A red crosshair pointer, 18 mm in diameter, 124 mm long and 70 g, must be held beside a welding nozzle and aimed at the focus. A flat stay with a 4.5 mm hole takes one M4 screw that enters 6 mm past it; the pointer's axis must lie 25 mm in front of the stay's face, be tilted about 20 degrees in a plane parallel to that face, and slide lengthwise for setting. It then has to keep its aim among warmth and spatter, and 200 machines a year need one.

Two settings are wanted, tilt and length, and each gets one screw. The screw through the stay is also the pivot. Once tight, it holds the tilt by friction, which is enough for a pointer that weighs 0.7 N and hangs nearly in balance.

A slit collar holds the pointer and lets it slide. I mill it from 6061-T6 plate, 24 x 45 mm and 10 mm thick, and anodise it. The 18 mm bore lies 25 mm from the face that meets the stay, with 3 mm of wall at each side, thin enough to close under one M4 screw. That screw crosses the 3 mm slit just beyond the bore: one half has a clearance hole, the other the thread.

The pivot's thread is 8 mm deep and its core hole about 10 mm. The bore begins at 16 mm, so the screw can't touch the pointer.

The model, in CadQuery:

```python
"""Pointer clamp. Slit collar; the screw that holds it to the stay is also its pivot."""

import cadquery as cq

PITCH = {3: 0.5, 4: 0.7, 5: 0.8, 6: 1, 8: 1.25, 16: 2}
TAP_DRILL = {3: 2.5, 4: 3.3, 5: 4.2, 6: 5, 8: 6.8, 16: 14}
CLEAR = {3: 3.4, 4: 4.5, 5: 5.5, 6: 6.6, 8: 9}
BEAM_AXIS = (-22, -80)
STAY_Y = -55
POINTER_D = 18
SLIT = 3
POINTER_REACH = STAY_Y - BEAM_AXIS[1]  # the pointer swings in the beam's plane, and is aimed at the focus


def tap(plane, m, depth):
    """Blind thread; its core hole runs on for three pitches."""
    thread = cq.Workplane(plane).circle(m / 2).extrude(depth)
    core = cq.Workplane(plane).circle(TAP_DRILL[m] / 2).extrude(depth + 3 * PITCH[m])
    return thread.union(core)


PINCH_Y = -POINTER_REACH - POINTER_D / 2 - 5

half = POINTER_D / 2 + 3
end = PINCH_Y - 6

clamp = (
    cq.Workplane("XY", origin=(0, end / 2, 0))
    .box(2 * half, -end, 10)
    .edges("|Z")
    .fillet(2)
)
bore = cq.Workplane("XY", origin=(0, -POINTER_REACH, 0)).circle(POINTER_D / 2).extrude(5, both=True)
slit = cq.Workplane("XY", origin=(0, (end - POINTER_REACH) / 2, 0)).box(SLIT, -POINTER_REACH - end, 10)
clamp = clamp.cut(bore).cut(slit)

clamp = clamp.cut(tap("XZ", 4, 8))

pinch = cq.Workplane("YZ", origin=(0, PINCH_Y, 0))
clamp = clamp.cut(pinch.circle(CLEAR[4] / 2).extrude(half))
clamp = clamp.cut(pinch.circle(4 / 2).extrude(-half))

result = clamp
```
